Under a robot vacuum, a floating head holds the main brush. This part closes the head from below, lets the brush reach the floor and carries the head's weight, about 4 N, over floors and rug edges. Owners remove it without tools to cut hair off the brush.

Datum: robot centre, floor, front −y. Brush: 41 across, 153 long, axis y=−26, z=20. Its end bushes have 16 mm square bodies, x=±79.5 to ±82.8, undersides z=12, and need holding up. The head's lower edge is z=10. Its front wall, y=−50.2 to −48.2, has windows 8.6 wide, z=12.6 to 16, at x=±45. Behind, two sprung plates, y=0 to 2, have windows 6.6 wide, z=7.5 to 10.1, at x=±23. A rubber squeegee, 158.4 long with a foot 8.4 × 1.5, goes behind the brush and wipes the floor.

The chassis opening is x=±83.2, y=−54.6 to 0. We need 60,000 yearly.

I treat it as a sledge, moulded in ABS. The nose slopes from z=8.2 down to the floor, so a rug edge lifts the head instead of stopping it. Only two skids, 2.9 wide at the ends, touch the floor; between them the underside is raised to 3 in front and 5 behind, which lets dirt in.

The mouth is 159 long. It widens upward to follow the brush, with about 0.9 mm to the fins in front. The squeegee is bonded under the rear bar.

For removal, two tabs 7.8 wide go into the front windows and act as the hinge. Two lugs behind then snap 1.5 deep into the sprung plates; their sloping noses push the plates back by themselves. The lugs' undersides are at z=7.7, 0.2 above the window sills: the guard's top meets the head at z=10, so with undersides level with the sills an error of 0.1 could keep the lugs from clicking in. When the robot is lifted, the guard hangs 0.2 lower behind. Small pads at the ends stop 0.1 below the bushes, so fitting the guard also secures the brush. The mould halves shut off in the mouth and under the tabs, so no slides are needed. The front bar is cored out from below to walls of about 2. Solid, it would be up to 5.9 thick: it would sink, cool slowly and pull the guard crooked. Ribs 1.5 thick, every 10 mm, run fore and aft through the hollow and keep the nose's slope. Lint that gathers between them is brushed out when the guard is off.

CAD program (build123d, mm):

```python
"""Brush guard. A sledge with a sloping nose and two skids. Its tabs go into the housing's front wall, and its lugs click into the latches behind."""

import math
from build123d import *

DRAFT = 0.6  # upright walls lean by this much
THIN = 2.0
BRUSH_Y = -26
BRUSH_Z = 20
TUNNEL_X, TUNNEL_Y, TUNNEL_Z = 80, (BRUSH_Y - 22, BRUSH_Y + 22), (10, 42)
GUARD_TAB_X = 45
GUARD_LUG_X = 23
GUARD_LATCH_Y = (0, 2)
ADD, CUT, KEEP, ASIDE = Mode.ADD, Mode.SUBTRACT, Mode.INTERSECT, Mode.PRIVATE
PLANES = {"x": Plane.YZ, "y": Plane.ZX, "z": Plane.XY}


def about(centre, half):
    return centre - half, centre + half


def lean(height, draft=DRAFT):
    """What a drafted wall loses over that height."""
    return abs(height) * math.tan(math.radians(draft))


def outline(u, v, r, level=0, inset=0, plane=Plane.XY):
    """A rectangle over the spans u and v; r is one corner radius, or four, anticlockwise from the lowest u and v."""
    width, depth = u[1] - u[0] - 2 * inset, v[1] - v[0] - 2 * inset
    with BuildSketch(plane.offset(level)) as sketch:
        with Locations((sum(u) / 2, sum(v) / 2)):
            if isinstance(r, tuple) or not r:
                Rectangle(width, depth)
            else:
                RectangleRounded(width, depth, max(r - inset, 0.1))
        for corner, radius in zip(((u[0], v[0]), (u[1], v[0]), (u[1], v[1]), (u[0], v[1])), r if isinstance(r, tuple) else ()):
            if radius:
                fillet(sketch.vertices().sort_by_distance((*corner, 0))[0], radius - inset)
    return sketch.sketch


def block(x, y, z, r=0, draft=DRAFT, mode=ADD, along="z", copies=((0, 0, 0),)):
    """A pad or pocket. Along its axis it runs from the first value to the second, and narrows that way by the draft."""
    u, v, (start, end) = {"x": (y, z, x), "y": (z, x, y), "z": (x, y, z)}[along]
    ends = [outline(sorted(u), sorted(v), r, level, inset, PLANES[along]) for level, inset in ((start, 0), (end, lean(end - start, draft)))]
    solid = loft(ends, ruled=True, mode=ASIDE)
    return add([solid.moved(Location(shift)) for shift in copies], mode=mode)


def box(x, y, z, r=0, **more):
    """A block without draft."""
    return block(x, y, z, r, draft=0, **more)


SILL_Z, LUG_Z, SOLE_Z = 12.6, (7.7, 9.9), 3  # the lugs go 0.2 past the sills of their windows, so that they surely click in
GUARD_HALF, INTAKE_HALF, INTAKE_Y, NOSE_Z, SQUEEGEE_Z = TUNNEL_X + 2.4, TUNNEL_X - 0.5, (BRUSH_Y - 15.4, BRUSH_Y + 16.2), 8.2, 5


def guard_openings():
    """The mouth's upper part, which follows the brush, and the holes under the two tabs."""
    front = TUNNEL_Y[0] - 0.2
    with BuildPart() as mouth:
        loft([outline(about(0, INTAKE_HALF + out), y, 0, z) for out, y, z in ((0, INTAKE_Y, SQUEEGEE_Z), (0.1, about(BRUSH_Y, 19.3), TUNNEL_Z[0]))], ruled=True)
    with BuildPart() as under:
        block(about(0, 4.15), (front - 2.55, front + 0.25), (0, SILL_Z + 0.1), copies=[(x, 0, 0) for x in about(0, GUARD_TAB_X)])
    return mouth.part, under.part


top, front, back = TUNNEL_Z[0], TUNNEL_Y[0] - 0.2, TUNNEL_Y[1] + 2.3
nose, tabs = [(front, top), (front - 5, top - 1), (front - 5, NOSE_Z), (front + 2, SOLE_Z)], [(x, 0, 0) for x in about(0, GUARD_TAB_X)]
with BuildPart() as core:  # hollows the front bar from below; the ribs left in it keep the nose's slope
    with BuildSketch(Plane.YZ):
        Polygon((front + 1.9, top - THIN), (front, top - THIN), (front - 4, top - THIN - 0.8), (front - 4, 0), (INTAKE_Y[0] + 1.4, 0), align=None)
    extrude(amount=INTAKE_HALF, both=True)
    block(about(0, INTAKE_HALF - 0.1), (front - 3, INTAKE_Y[0] - THIN), (0, top), mode=KEEP)
    block(about(0, 0.75), (front - 5, INTAKE_Y[0]), (top, 0), mode=CUT, copies=[(10 * k, 0, 0) for k in range(-7, 8)])
with BuildPart() as part:
    with BuildSketch(Plane.YZ):
        Polygon(*nose, (BRUSH_Y - 8, 0), (BRUSH_Y + 8, 0), (back, SQUEEGEE_Z), (back, top), align=None)
    extrude(amount=GUARD_HALF, both=True)
    block(about(0, GUARD_HALF), (-60, 0), (top, 0), mode=KEEP)
    block(about(0, INTAKE_HALF), (-60, 0), (0, SOLE_Z), mode=CUT)
    block(about(0, INTAKE_HALF), (INTAKE_Y[0], 0), (0, SQUEEGEE_Z), mode=CUT)
    block(about(0, INTAKE_HALF - 2), (back - 3.6, back - 1.7), (top, SQUEEGEE_Z + THIN), mode=CUT)
    block(about(0, 4), (front + 0.1, front + 2), (top - 1, SILL_Z + 1.9), copies=tabs)
    add(guard_openings(), mode=CUT)
    add(core.part, mode=CUT)
    box(about(0, 3.9), (front - 2.4, front + 1), (SILL_Z + 0.1, SILL_Z + 1.9), copies=tabs)
    with BuildSketch(*[Plane.YZ.offset(x) for x in about(0, GUARD_LUG_X)]):
        tip = GUARD_LATCH_Y[0] + 1.5
        Polygon((back, LUG_Z[0]), (tip, LUG_Z[0]), (tip, NOSE_Z), (GUARD_LATCH_Y[0], LUG_Z[1]), (back, LUG_Z[1]), align=None)
    extrude(amount=3, both=True)
    box(about(0, 1), about(BRUSH_Y, 7), (top, BRUSH_Z - 8.1), copies=[(side * (TUNNEL_X + 1.2), 0, 0) for side in (1, -1)])

result = part.part
```
